This rail closes the front edge of a transfer cart's deck and stiffens it. It stands under the deck, flush with its front edge, between two side skirts whose inner faces are 1838 mm apart; rounded corner strips 200 mm high continue its outer face at both ends, and a front skirt is welded on 200 mm below the deck's underside. Two stick-on reflectors, 150 x 44 mm, sit on its face 815 mm each side of the middle and 91 below the deck's underside. A machine foot may press 54 kN on 200 x 200 mm anywhere along the edge, with feet at least 1 m apart. Hand shafts for emergency steering end 257 mm behind the face, and a ratchet must reach them from below. The cart is built 60 times a year.

A channel of 200 x 70 x 6 in S235 answers both the look and the load. Its back faces out, which gives the reflectors a flat seat and runs on into the corner strips at the same height. Its flanges point inward: the upper one carries the deck's edge and the lower one stiffens the seam with the skirt.

For strength I take the rail alone, as a simple span. Two feet 1 m apart, one of them 669 mm from an end, are the worst case: 0.73 x 54 kN x 669 mm, less 1.4 kN m for the foot's width, is 25 kN m on 112 cm3, or 222 MPa. That is close to the yield of 235, but the deck welded along the top shares the load.

The 70 mm flanges leave 187 mm in front of the hand shafts for the ratchet. The piece is sawn square to 1838 mm and needs no other work.

The model, in FreeCAD:

```python
"""End rail."""

import FreeCAD as App
import Part
from FreeCAD import Vector

WIDTH = 2000
RAIL_H, RAIL_W, RAIL_T = 200, 70, 6
RAIL_X = WIDTH / 2 - 5
SKIRT_T = 6
SKIRT_X = RAIL_X - RAIL_W  # outer face
INSIDE_X = SKIRT_X - SKIRT_T


def channel_section(width, depth, wall, x=0):
    """A channel about the x axis with its back on z = 0."""
    y = width / 2
    points = [(-y, 0), (y, 0), (y, depth), (y - wall, depth), (y - wall, wall), (wall - y, wall), (wall - y, depth), (-y, depth)]
    return Part.Face(Part.makePolygon([Vector(x, *p) for p in points + points[:1]]))


RAIL = (RAIL_H, RAIL_W, RAIL_T)
half = INSIDE_X

result = channel_section(*RAIL, x=-half).extrude(Vector(2 * half, 0, 0))
Part.show(result)
```
